Left half of a camera airplane's wing. x runs out from the centre seam, y aft, z up, in mm.

- 0.97 kg in all, stall near 10 m/s; 29 N on this half at 6 g. Tip within x 525.
- Pod seat: z 84, y 204 to 376, open inside x 28, with a nut plate at z 80 under the screw. Screw in a 6 mm spacer at x 20, y 349, from z 80 to 96, under a 58 x 22 strip.
- Tubes: 6 mm at y 256, z 90, to x 225; 4 mm at y 328, z 87, to x 170. Carbon strip 240 x 3 x 1, centred at x 280, y 267.
- Rib, 3 thick, at x 4.5, y 208 to 334.
- Boom mount: 2.2 web at x 136, y 250 to 338; two seats 19 x 7 at y 293.5 and 338. Boom 8 mm at z 77.
- Aileron: x 180 to 402, chord 27, ±25°; hinge pins' shanks 2.4 x 13 at x 191, 261.5, 326, 391.
- Servo 23 x 12 x 22.5, shaft 56 ahead of the hinge; lead to the pod.
- Foam moulder, sections over 3; 5,000 a year.

The stall speed asks for about 6.7 dm² per half. A chord of 172 mm at the root, tapering to 124 mm at x 405, and a curled tip ending at x 470 give that.

Bead foam forms the shape. The tubes carry the bending inboard; beyond them foam and carbon strip share it. The mould parts along the chord line. All channels, slots and pockets for tubes, rib, mount, servo and lead open downward, so they come free with the lower half and the pieces are laid in from below. The section is about 15 mm thick at the root, which leaves 8 mm of foam over the 6 mm tube. The trailing edge is 3 mm, the least that fills. Over the rear end of the boom mount's slot, at y 330, the wing's section alone would leave only 1.7 mm of foam, 1.3 mm too little, and that won't fill. So the top of the boom's fairing lies at z 96 from y 297 to 335, which leaves 5 mm there and over 3 mm along the whole slot.

The carbon strip overlaps the tube by 65 mm, so that stiffness doesn't stop at one place. Fairings thicken the wing over the pod and round the boom. The lead's groove is 5 mm wide and widens to 9 mm at the mount, to pass the servo's plug. The hinge holes are drilled afterwards, 2.5 mm wide.

CAD program (FreeCAD, mm):

```python
"""Wing left."""

import math
import FreeCAD as App
import Part
from FreeCAD import Vector

SPAN = 940
THRUST_Z = 77  # the motor's axis and both booms
GLUE = 0.1  # play of a glued seat
DRAFT = 2
PLY = 3
EDGE = 3  # trailing edges, the least that the foam fills
WEDGE = 6.5  # angle between the faces of a control surface
WELL_X = 28
DIMPLE = 2.5
WING_Z, WING_LE, WING_TE = 84, 204, 376  # flat underside, leading and trailing edge at the root
WING_FLAT, TIP_X = 46, 405  # the panel tapers between these
LE_SWEEP, TE_SWEEP, DIHEDRAL = 5.6, 2, 0.5
TIP = [(411, 240, 363, 0.1), (418, 242, 363, 0.4), (430, 247.5, 362.5, 1.6), (441, 256, 362, 3.3), (450, 270, 361.5, 5),
       (457, 290, 361, 6.7), (463, 317, 360.5, 8.2), (467, 338, 360, 9.3), (SPAN / 2, 352, 359, 10)]
FOIL_TOP = [(0.5, 0.067), (0.34, 0.083), (0.2, 0.077), (0.1, 0.057), (0.04, 0.035), (0.01, 0.015)]
FOIL_UNDER = [(0.01, 0.008), (0.04, 0.009), (0.12, 0.001), (0.3, -0.012), (0.5, -0.014)]  # slightly hollow
FOIL_STRAIGHT = 36  # both faces are flat this far ahead of the trailing edge
SADDLE = [(246, 17, 0, 99.5, 86, 2, 3.4), (268, 27, 0, 102.4, 86, 2, 3.6), (300, 32, 0, 101.8, 86, 2, 3.6), (340, 34.5, 0, 99.6, 85.5, 2, 3.4), (380, 35.5, 0, 99, 85.5, 2, 3.2)]
WING_DIMPLES = [(34, 282), (76, 283)]
SOCKET = [(271, 5, 86.5, 90, 88, 2, 2), (281, 9, 76, 90.5, 87, 2.4, 2), (297, 10, 70.5, 96, 86, 3.2, 2), (335, 10, 70.5, 96, 86, 3.2, 2), (380, 10, 70.5, 92.5, 86, 3.2, 2)]  # high enough for 3 mm of foam over the mount's slot
AILERON_X, AILERON_CHORD = (180, 255, 402), 27  # inner end, horn, outer end
BOLT_X, BOLT_Y, STRIP, STRIP_Z = 20, 349, (58, 22), 96
PAD_Z = 80  # where the pad under the wing screw bears on the pod's nut plate
SPACER_D = 6  # round each wing screw, so that it clamps no foam
KEY_X = 4.5
KEY_TOP = [(190, PAD_Z), (208, PAD_Z), (213, 88), (227, 93), (256, 96.5), (334, 92)]
JOINER_D = 6
JOINER_LENGTH = 450
JOINER_Y = 256
JOINER_Z = 90
SPAR_D = 4
SPAR_LENGTH = 340
SPAR_Y = 328
SPAR_Z = 87
STIFFENER, STIFFENER_AT = (240, 1, 3), (280, 267, 89.5)
GROOVE_Y, GROOVE_W, GROOVE_Z = 283, 5, 90  # for the servo leads
PLUG_WAY = (34, 9)  # length and width: at the boom's mount the groove widens ahead, so that the aileron servo's plug reaches the mount's window
WING_ROOM_X, WING_ROOMS = (10, 27), [(220, 249, 91), (263, 321, 95)]  # over the pod, for the leads and to save foam: from y, to y, height
BOOM_X = 136
BOOM_D = 8
BOOM_Y = (292, 705)
MOUNT_T = 2.2
MOUNT_FILLET = 0.6
MOUNT_TOP = [(-42, 4.2), (-41.3, 15.5), (-38.5, 18.5), (-2, 17), (38.5, 14), (46, 7), (46.3, 4.2)]
SEAT = (19.2, 7)
SEAT_Y = (1.5, 46)
SEAT_H = 7
HINGE_GAP = 0.6
END_GAP = 1.5
POINT_D = 2.4
POINT_L = 13
POINT_HOLE, POINT_DEPTH = POINT_D + GLUE, POINT_L + 0.5
AILERON_POINTS = (64, -6.5, -71, -136)
AILERON_SERVO = (-56, -4.5)
SERVO = (23, 12, 22.5)
SERVO_SHAFT = 6
SERVO_LUGS = (32, 16, 2.5)
SERVO_TOP = 32
ARCH, RING = (0, 180), (50, 410)


def tan(degrees):
    return math.tan(math.radians(degrees))


def cos(degrees):
    return math.cos(math.radians(degrees))


def sin(degrees):
    return math.sin(math.radians(degrees))


def block(x0, x1, y0, y1, z0, z1):
    return Part.makeBox(x1 - x0, y1 - y0, z1 - z0, Vector(x0, y0, z0))


def pocket(x0, x1, y0, y1, floor, depth):
    """A block that has these sizes at its floor and widens from there by the draft: downward, or upward if the depth is negative."""
    def rim(g, z):
        return Part.makePolygon([Vector(x0 - g, y0 - g, z), Vector(x1 + g, y0 - g, z), Vector(x1 + g, y1 + g, z),
                                 Vector(x0 - g, y1 + g, z), Vector(x0 - g, y0 - g, z)])

    grow = abs(depth) * tan(DRAFT)
    return Part.makeLoft([rim(0, floor), rim(grow, floor - depth)], True, True)


def rod(d, start, way, length):
    return Part.makeCylinder(d / 2, length, start, way)


def hole(d, start, way, depth):
    """A drilled hole, with the drill's point."""
    point = Part.makeCone(d / 2, 0, d / 2 / tan(59), start + way * depth, way)
    return rod(d, start, way, depth).fuse(point)


def dimple(at):
    return Part.makeSphere(DIMPLE * 0.7, at + Vector(0, 0, DIMPLE / 2))


def prism(points, along):
    return Part.Face(Part.makePolygon([*points, points[0]])).extrude(along)


def channel(d, start, way, length, depth=20):
    """A round-bottomed groove for a tube, open downward."""
    side, down = way.cross(Vector(0, 0, 1)) * (d / 2), Vector(0, 0, -depth)
    walls = Part.makePolygon([start + side, start + side + down, start - side + down, start - side])
    arc = Part.Arc(start - side, start + Vector(0, 0, d / 2), start + side).toShape()
    return Part.Face(Part.Wire([*walls.Edges, arc])).extrude(way * length)


def spline(points, first, last, parameters):
    """A cubic spline through points at the given parameters, with first and last as its derivatives at the ends."""
    steps = [b - a for a, b in zip(parameters, parameters[1:])]
    rates = [(b - a) * (1 / h) for a, b, h in zip(points, points[1:], steps)]
    shares, parts = [0], [first]
    for i in range(1, len(steps)):
        a, b = steps[i - 1], steps[i]
        pivot = 2 * (a + b) - b * shares[-1]
        parts.append(((rates[i - 1] * b + rates[i] * a) * 3 - parts[-1] * b) * (1 / pivot))
        shares.append(a / pivot)
    slopes = [last]
    for share, part in zip(shares[:0:-1], parts[:0:-1]):
        slopes.append(part - slopes[-1] * share)
    slopes = [first, *slopes[::-1]]
    poles = [points[0], points[0] + first * (steps[0] / 3)]
    for i in range(1, len(steps)):
        a, b = steps[i - 1], steps[i]
        poles.append(points[i] + (slopes[i] * (a + b) + (slopes[i + 1] - rates[i] * 3) * a) * (1 / 3))
    poles += [points[-1] - last * (steps[-1] / 3), points[-1]]
    curve = Part.BSplineCurve()
    curve.buildFromPolesMultsKnots(poles, [4, *[1] * (len(points) - 2), 4], [float(p) for p in parameters], False, 3)
    return curve.toShape()


def oval(row, sweep, x, count=28):
    """One section of a rounded body: its upper ARCH or the whole RING."""
    y, half, bottom, top, mid, below, above = row
    fine = []
    for k in range(721):
        a = sweep[0] + (sweep[1] - sweep[0]) * k / 720
        c, s = round(cos(a), 12), round(sin(a), 12)
        high, n = (top - mid, above) if s >= 0 else (bottom - mid, below)
        fine.append(Vector(x + half * math.copysign(abs(c) ** (2 / n), c), y, mid + high * abs(s) ** (2 / n)))
    run = [0]
    for a, b in zip(fine, fine[1:]):
        run.append(run[-1] + (b - a).Length)
    points, i = [], 0
    for k in range(count):
        s = run[-1] * k / count
        while run[i + 1] <= s:
            i += 1
        points.append(fine[i] + (fine[i + 1] - fine[i]) * ((s - run[i]) / (run[i + 1] - run[i])))
    if sweep == RING:
        way = lambda k: (points[(k + 1) % count] - points[k - 1]) * 0.5
        return Part.Wire([spline((points * 2)[k:k + count // 2 + 1], way(k), way((k + count // 2) % count), list(range(count // 2 + 1))) for k in (0, count // 2)])
    curve = Part.BSplineCurve()
    curve.interpolate(Points=[*points, fine[-1]], Parameters=[float(k) for k in range(count + 1)])
    return Part.Wire([curve.toShape(), Part.makeLine(fine[-1], fine[0])])


def even(rows, count):
    """Rows at even steps, on curves that pass through the given ones and never overshoot them."""
    steps = [math.hypot(b[0] - a[0], 2 * max(abs(v - u) for u, v in zip(a[1:4], b[1:4]))) for a, b in zip(rows, rows[1:])]
    rates = [[(v - u) / h for u, v in zip(a, b)] for a, b, h in zip(rows, rows[1:], steps)]
    slopes = [rates[0], *([2 * p * q / (p + q) if p * q > 0 else 0 for p, q in zip(a, b)] for a, b in zip(rates, rates[1:])), rates[-1]]
    out = []
    for i in range(count):
        s, k = i * sum(steps) / (count - 1), 0
        while k < len(steps) - 1 and s > steps[k]:
            s, k = s - steps[k], k + 1
        t, h = s / steps[k], steps[k]
        out.append([(1 + 2 * t) * (1 - t) ** 2 * a + t * (1 - t) ** 2 * h * p + t * t * (3 - 2 * t) * b + t * t * (t - 1) * h * q
                    for a, b, p, q in zip(rows[k], rows[k + 1], slopes[k], slopes[k + 1])])
    return out


def body(rows, sweep, x=0.0, count=14):
    """A smooth solid along y through rows, centred on x."""
    return Part.makeLoft([oval(row, sweep, x) for row in even(rows, count)], True, False, False, 8)


def pitched(plane, degrees):
    """The plane with its x raised toward its z."""
    return plane * App.Placement(Vector(0, 0, 0), App.Rotation(Vector(0, 1, 0), -degrees))


def wing_line(x):
    """Leading edge, trailing edge and height of the chord line, inboard of the tip."""
    out = max(x - WING_FLAT, 0)
    return WING_LE + out * tan(LE_SWEEP), WING_TE - out * tan(TE_SWEEP), WING_Z + EDGE / 2 + out * tan(DIHEDRAL)


def wing_stations():
    """x, leading edge, trailing edge and chord height, from the root to the tip."""
    return [*((x, *wing_line(x)) for x in (0, WING_FLAT, TIP_X)), *((x, le, te, wing_line(x)[2] + rise) for x, le, te, rise in TIP)]


def aerofoil(x, le, te, z):
    """The edges of the wing's section: the curved nose, the flat underside, the trailing edge, the flat top."""
    chord = te - le
    straight = min(FOIL_STRAIGHT, 0.3 * chord)
    height = lambda f, h: EDGE / 2 * min(1, math.sqrt(f / 0.15)) + h * chord
    top, low = Vector(x, te, z + EDGE / 2), Vector(x, te, z - EDGE / 2)
    knee, heel = top + Vector(0, -straight, straight * tan(WEDGE)), low - Vector(0, straight, 0)
    points = [knee, *(Vector(x, le + f * chord, z + height(f, h)) for f, h in FOIL_TOP), Vector(x, le, z),
              *(Vector(x, le + f * chord, z - height(f, h)) for f, h in FOIL_UNDER), heel]
    along = [-math.sqrt(0.74), *(-math.sqrt(f) for f, _ in FOIL_TOP), 0, *(math.sqrt(f) for f, _ in FOIL_UNDER), math.sqrt(0.74)]
    pace = 2 * (chord - straight) / along[-1]
    nose = spline(points, Vector(0, -pace, pace * tan(WEDGE)), Vector(0, pace, 0), along)
    return [nose, Part.makeLine(heel, low), Part.makeLine(low, top), Part.makeLine(top, knee)]


class Linkage:
    """A control surface with its servo. On hinge, x points aft, y along the hinge line toward the servo's case, z to the upper skin."""

    def __init__(self, hinge, chord, ends, shaft, points):
        self.hinge, self.chord, self.ends, self.shaft, self.points = hinge, chord, ends, shaft, points
        self.depth = EDGE + chord * tan(WEDGE)
        self.axis = pitched(hinge * App.Placement(Vector(0, 0, -self.depth / 2), App.Rotation()), -WEDGE / 2)

    def cut_out(self):
        return block(-HINGE_GAP / 2, self.chord + 10, self.ends[0] - END_GAP, self.ends[1] + END_GAP, -12, 12).transformed(self.hinge.toMatrix())

    def point_holes(self, way):
        """Start and direction of the hinge points' holes, ahead (-1) or aft (1)."""
        return [(self.axis.multVec(Vector(0, y, 0)), self.axis.Rotation.multVec(Vector(way, 0, 0))) for y in self.points]

    def servo_pockets(self):
        """For the case, its lugs, and its gear cap and arm."""
        x, floor, base = self.shaft[0] - SERVO_SHAFT, self.shaft[1] + SERVO[1] / 2, SERVO_TOP + GLUE
        lug = (SERVO_LUGS[0] - SERVO[0]) / 2 + 0.3
        return [p.transformed(self.hinge.toMatrix()) for p in (
            pocket(x, x + SERVO[0], base - SERVO[2], base, floor, 16),
            pocket(x - lug, x + SERVO[0] + lug, base - SERVO_LUGS[1] - SERVO_LUGS[2] - 0.2, base - SERVO_LUGS[1] + 0.2, floor, 16),
            pocket(x - 2, x + 17, -3, base - SERVO[2] + 1, floor, 16))]


AILERON_WAY = Vector(1, -tan(TE_SWEEP), tan(DIHEDRAL)).normalize()
AILERON_UP = AILERON_WAY.cross(Vector(0, 1, 0)).normalize()
AILERON_ORIGIN = Vector(AILERON_X[1], wing_line(AILERON_X[1])[1] - AILERON_CHORD, wing_line(AILERON_X[1])[2] + EDGE / 2 + AILERON_CHORD * tan(WEDGE))
AILERON = Linkage(App.Placement(AILERON_ORIGIN, App.Rotation(AILERON_UP.cross(AILERON_WAY), AILERON_WAY * -1, AILERON_UP, "ZXY")), AILERON_CHORD,
                  (AILERON_X[1] - AILERON_X[2] + END_GAP / 2, AILERON_X[1] - AILERON_X[0] - END_GAP / 2), AILERON_SERVO, AILERON_POINTS)
MOUNT = Vector(BOOM_X, BOOM_Y[0], THRUST_Z)


def wing_skin():
    """The left panel with its fairings and pads, and all that is cut from above."""
    sections = [Part.Wire(aerofoil(*station)) for station in wing_stations()]
    skin = Part.makeLoft(sections[:3], True, True)
    for shape in (Part.makeLoft(sections[2:], True, False, False, 8),
                  body(SADDLE, ARCH).common(block(0, 60, WING_LE, WING_TE, 0, 120)),
                  body(SOCKET, RING, BOOM_X).common(block(0, 200, WING_LE, wing_line(BOOM_X)[1] + 1, 0, 120)),
                  pocket(-5, WELL_X - 1, BOLT_Y - 9, BOLT_Y + 9, PAD_Z, -5).common(block(0, 60, WING_LE, WING_TE, 0, 120))):
        skin = skin.fuse(shape)
    skin = skin.removeSplitter()
    length, width = STRIP[0] + 1, STRIP[1] + 1
    strip = block(-length / 2, length / 2, BOLT_Y - width / 2, BOLT_Y + width / 2, STRIP_Z, STRIP_Z + 6)
    strip = strip.makeFillet(3, [e for e in strip.Edges if e.BoundBox.ZLength > 5])
    skin = skin.cut(strip)
    skin = skin.cut(rod(SPACER_D + GLUE, Vector(BOLT_X, BOLT_Y, 70), Vector(0, 0, 1), 30))
    skin = skin.cut(AILERON.cut_out())
    for x, y in WING_DIMPLES:
        inside = skin.common(Part.makeLine(Vector(x, y, 0), Vector(x, y, 200)))
        skin = skin.cut(dimple(Vector(x, y, max(v.Z for v in inside.Vertexes))))
    return skin


def point_holes(link, way):
    return [hole(POINT_HOLE, start, along, POINT_DEPTH) for start, along in link.point_holes(way)]


def stiffener_plane():
    return pitched(App.Placement(Vector(*STIFFENER_AT), App.Rotation()), DIHEDRAL)


def rib_slot(x, top, width):
    """For the rib or the boom mount's web: it follows the piece's upper edge, given in y and z, and is open below."""
    return prism([Vector(x - width / 2, y, z) for y, z in ((top[0][0], 60), *top, (top[-1][0], 60))], Vector(width, 0, 0))


def wing_pockets():
    """What is moulded into the underside."""
    length, thick, high = STIFFENER
    return [channel(JOINER_D + GLUE, Vector(-5, JOINER_Y, JOINER_Z), Vector(1, 0, 0), JOINER_LENGTH / 2 + 6),
            channel(SPAR_D + GLUE, Vector(-5, SPAR_Y, SPAR_Z), Vector(1, 0, 0), SPAR_LENGTH / 2 + 6),
            block(-length / 2 - 1, length / 2 + 1, -(thick + GLUE) / 2, (thick + GLUE) / 2, -10, high / 2).transformed(stiffener_plane().toMatrix()),
            channel(BOOM_D + GLUE, Vector(BOOM_X, GROOVE_Y, THRUST_Z), Vector(0, 1, 0), 100),
            pocket(20, AILERON_X[1] - SERVO_TOP + 4, GROOVE_Y - GROOVE_W / 2, GROOVE_Y + GROOVE_W / 2, GROOVE_Z, 20),
            pocket(BOOM_X - PLUG_WAY[0] / 2, BOOM_X + PLUG_WAY[0] / 2, GROOVE_Y + GROOVE_W / 2 - PLUG_WAY[1], GROOVE_Y, GROOVE_Z, 20),
            *(pocket(*WING_ROOM_X, y0, y1, z, 15) for y0, y1, z in WING_ROOMS),
            rib_slot(KEY_X, KEY_TOP[1:], PLY + GLUE),
            rib_slot(BOOM_X, [(BOOM_Y[0] + y, THRUST_Z + z) for y, z in MOUNT_TOP], MOUNT_T + GLUE),
            *(pocket(-13, 13, y - SEAT[1] / 2 - 0.2, y + SEAT[1] / 2 + 0.2, SEAT_H + MOUNT_FILLET, 20).translated(MOUNT) for y in SEAT_Y),
            *AILERON.servo_pockets()]


def make_wing_left():
    wing = wing_skin()
    for shape in (*wing_pockets(), *point_holes(AILERON, -1)):
        wing = wing.cut(shape)
    return wing.removeSplitter()


result = make_wing_left()
Part.show(result)
```
